On the rear deck of a surgical cart, a hand pendant needs a place where it stands without sliding off while the cart is rolled. Its round foot is 32 mm outside and hollow, 20 mm wide and at least 6 deep. The deck offers a flat round seat 47 mm across, with a 4.5 mm hole in its middle for an M4 screw from below, where the sheet is 2.7 mm thick. The holder is wiped with disinfectant every day, carries only the pendant's weight, and 30 are made a year.

A ring round the foot and a stub inside it hold the pendant on both sides, with no clip to break. The holder is a dish of 46 mm, just inside its seat. The rim stands 13 mm high and opens from 38 mm at the floor to 40 at the top, so the foot finds its way in. The stub tapers from 14 to 12 mm and rises 5 mm above the floor.

That stub also hides the fastening: a 5.6 mm hole, 8 deep, takes a threaded insert from below, and 2 mm of closed plastic stays above it, so no liquid gets to the screw from above. A 5 mm hole would be 0.6 mm too narrow for the usual melted-in M4 insert, and 5.6 mm still leaves over 3 mm of wall round it.

From the side, disinfectant can creep under the dish to the screw and on through the deck's hole, since nothing in the model seals the 0.5 mm gap round it. Bed the dish on a thin, unbroken ring of silicone sealant near its edge.

For 30 pieces a mould isn't worth making; I print it in PA12 and paint it. The floor's corners are rounded, and the rim dips to 8 mm at front and rear, where a cloth can get in.

The model, in CadQuery:

```python
"""Pendant holder."""

import cadquery as cq

# Profile of (radius, z)
profile = (
    cq.Sketch()
    .polygon([(0, 0), (23, 0), (23, 13), (20, 13), (19, 5), (7, 5), (6, 10), (0, 10), (0, 0)])
    .vertices(cq.selectors.NearestToPointSelector((23, 13, 0))).fillet(1).reset()
    .vertices(cq.selectors.NearestToPointSelector((20, 13, 0))).fillet(1).reset()
    .vertices(cq.selectors.NearestToPointSelector((19, 5, 0))).fillet(3).reset()
    .vertices(cq.selectors.NearestToPointSelector((7, 5, 0))).fillet(2).reset()
    .vertices(cq.selectors.NearestToPointSelector((6, 10, 0))).fillet(1).reset()
)

# Notch in the rim, of (y, z)
notch = (
    cq.Sketch()
    .polygon([(-19, 16), (-10, 8), (10, 8), (19, 16), (-19, 16)])
    .vertices("<Y").fillet(8).reset()
)

p = cq.Workplane("XZ").placeSketch(profile).revolve(360, (0, 0, 0), (0, 1, 0))
for x0 in (-30, 10):
    p = p.cut(cq.Workplane("YZ").workplane(offset=x0).placeSketch(notch).extrude(20))
p = p.cut(cq.Workplane("XY").circle(5.6 / 2).extrude(8))  # for a melted-in M4 insert

result = p
```
